A track tensioner has a 50 mm square steel slider, corner radius 5, that moves at every bump inside a fixed square tube: 60 mm outside, 54 mm bore, 308 mm long, with a steel block across its inner end. Design the bearing between them. Positions are measured inward from the tube's mouth.

- The tube's top wall has slots 46 × 4 mm, slanted 25 degrees, at 55 mm, 73 mm and on at the same pitch.
- Its bottom wall has 6.5 mm holes at 21 mm for grease and at 288 mm for drainage.
- The slider's tail normally stands at 206 mm and travels between 150 and 292 mm.
- Behind it a round steel plunger runs in the same bearing. Its head is 50.2 mm across and 16 mm thick; its stem, 43 mm across and 60 mm long, reaches into the slider and carries the spring. A pin across the stem, 10 mm from its end, runs in slots in the slider's sides with 0.5 mm of play above and below; the stem itself has 1 mm.
- A flat rubber wiper, 56 mm square and 3 mm thick, must be held at the mouth, where 15 mm in front is free.

The 4.4 kN spring pushes 6 mm off the idler's axle, a tilt of 26 N m. The tension screw pushes the plunger 16 mm above its middle, which adds 70 N m the same way. Expect mud and water. Tube bores vary from batch to batch. We need 80 a year.

Mud must not enter through the slots, so the bearing is a closed sleeve along the tube, well past the last of them. Printing it in PA12 powder suits 80 a year and lets us adjust its size to each batch of tube.

It is 53.7 mm square outside and 50.5 mm inside. Two lugs, 0.9 mm high, snap into the front slots, ramped behind and square in front. With the slider in place, all the play together is 0.8 mm, so the lugs stay caught, if only by 0.1 mm at the worst.

A 9 mm collar, as large as the tube, stops the sleeve at the mouth and holds the wiper in a groove. From the grease hole a shallow ring leads round the bore, and channels 6 mm wide and 0.4 mm deep run back to the slider's tail. A 4 mm hole near the inner end drains water.

The slider stays at least 150 mm inside, so its own tilt makes a couple of under 200 N. The plunger's is greater: its pin meets the slider before its stem does, so over the 66 mm from its head's back to the pin, 70 N m makes about 1070 N. The head puts this on the sleeve's upper wall, and the slider's flat underside spreads as much over the lower one. Once the round head has bedded in by 0.2 mm, it bears on some 45 mm², at 24 MPa. That is about half of what PA12 yields at, and the steel tube backs it between the slots. Under a slot, or under the upper grease channel, which the head reaches when the screw is run forward, it beds in deeper, by up to 0.4 mm, before it bears on about as much.

The sleeve ends 3 mm short of the block at the tube's inner end. A print 0.3% too long adds 0.9 mm and 30 degrees of warming 0.8 mm; with no gap, either would hold the collar off the mouth and the lugs, which have 0.2 mm of play, out of their slots. Both together leave 1.3 mm free. With the screw run right back, the plunger's head stands 3 mm out of the sleeve and 13 mm in it.

CAD program (build123d, mm):

```python
"""Guide liner. Its two lugs snap into the guide's front slots, where the slider then locks them.

The origin is on the tube's axis, in the middle of its length; z points up and y toward the mouth, which is at y = 154.
CROSS_YS, BEAM_Y, NIPPLE_Y, DRAIN_Y and what is worked out from them up to SLIDER_Y count from the vehicle's rear wall, with the mouth at 1736; GUIDE_HOLES and WIPER_Y count from the origin."""

import math
from build123d import *

CROSS_YS = (393, 790, 1356)
BEAM_Y = (288, 1745)
BOX_LENGTH = 112
BLOCK_T = 16
GUIDE = 60
GUIDE_WALL = 3
GUIDE_SLOTS = (12, 18, 46, 4, 25)
SLIDER_WALL = 2.5
LINER, LINER_BORE, LINER_COLLAR, LINER_LUG = 53.7, 50.5, 9, 0.9  # a greased nylon liner bears the slider and closes the guide's slots; it is printed to suit each batch of tube
LINER_GAP = 3  # left free at the block, for a long print and for warming
WIPER = 56
WIPER_T = 3
NIPPLE_Y = 1715
DRAIN_Y = 1448
GREASE_WAY = (6, 0.4)
TENSION = (-84, 22)
TAKE_UP = (-2, 34)
PLUNGER_HEAD = (50.2, 16)
DOWN = (Align.CENTER, Align.CENTER, Align.MAX)


def polar(r, degrees):
    return r * math.cos(math.radians(degrees)), r * math.sin(math.radians(degrees))


BLOCK_BACK = CROSS_YS[2] + BOX_LENGTH / 2
BLOCK_FRONT = BLOCK_BACK + BLOCK_T
GUIDE_LENGTH = BEAM_Y[1] - LINER_COLLAR - BLOCK_FRONT
GUIDE_Y = BLOCK_FRONT + GUIDE_LENGTH / 2
GUIDE_HOLES = [(0, y - GUIDE_Y) for y in (NIPPLE_Y, DRAIN_Y)]
PLUNGER_Y = BLOCK_FRONT - TENSION[0]
SLIDER_Y = PLUNGER_Y + PLUNGER_HEAD[1] - TAKE_UP[0]
WIPER_Y = (GUIDE_LENGTH + LINER_COLLAR) / 2

(count, pitch, length, width, slant), (way, sink), corner = GUIDE_SLOTS, GREASE_WAY, 2 * SLIDER_WALL
lug = width / 2 - 0.2
with BuildPart() as liner:
    with BuildSketch(Plane.XZ.offset(-GUIDE_LENGTH / 2)):
        RectangleRounded(LINER, LINER, GUIDE_WALL + 1)
    extrude(amount=GUIDE_LENGTH - LINER_GAP)  # inward from the mouth
    chamfer(liner.edges().group_by(Axis.Y)[0], 0.5)
    with BuildSketch(Plane.XZ.offset(-GUIDE_LENGTH / 2)):
        RectangleRounded(GUIDE, GUIDE, 2 * GUIDE_WALL)
    extrude(amount=-LINER_COLLAR)
    for k in range(2):
        with BuildSketch(Plane((0, pitch * ((count - 1) / 2 - k), LINER / 2), x_dir=(*polar(1, slant + 90), 0), z_dir=(*polar(1, slant), 0))):
            Polygon((-lug, 0), (lug, 0), (lug, LINER_LUG), (lug / 2, LINER_LUG), align=None)  # a ramp behind, square in front
        extrude(amount=length / 2 - width, both=True)
    with BuildSketch(Plane.XZ):
        RectangleRounded(LINER_BORE, LINER_BORE, corner)
    extrude(amount=GUIDE_LENGTH, both=True, mode=Mode.SUBTRACT)
    chamfer(liner.faces().sort_by(Axis.Y)[-1].inner_wires()[0].edges(), 1)
    for y, side, wide in ((WIPER_Y, WIPER, WIPER_T), (GUIDE_HOLES[0][1], LINER_BORE + 2 * sink, way)):
        with BuildSketch(Plane.XZ.offset(-y)):
            RectangleRounded(side, side, corner)
        extrude(amount=wide / 2, both=True, mode=Mode.SUBTRACT)
    with Locations((0, (SLIDER_Y + NIPPLE_Y) / 2 - GUIDE_Y)):
        Box(way, NIPPLE_Y - SLIDER_Y, LINER_BORE + 2 * sink, mode=Mode.SUBTRACT)  # leads the grease to the slider's tail
    with Locations(GUIDE_HOLES):
        Cylinder(2, GUIDE, align=DOWN, mode=Mode.SUBTRACT)

result = liner.part
```
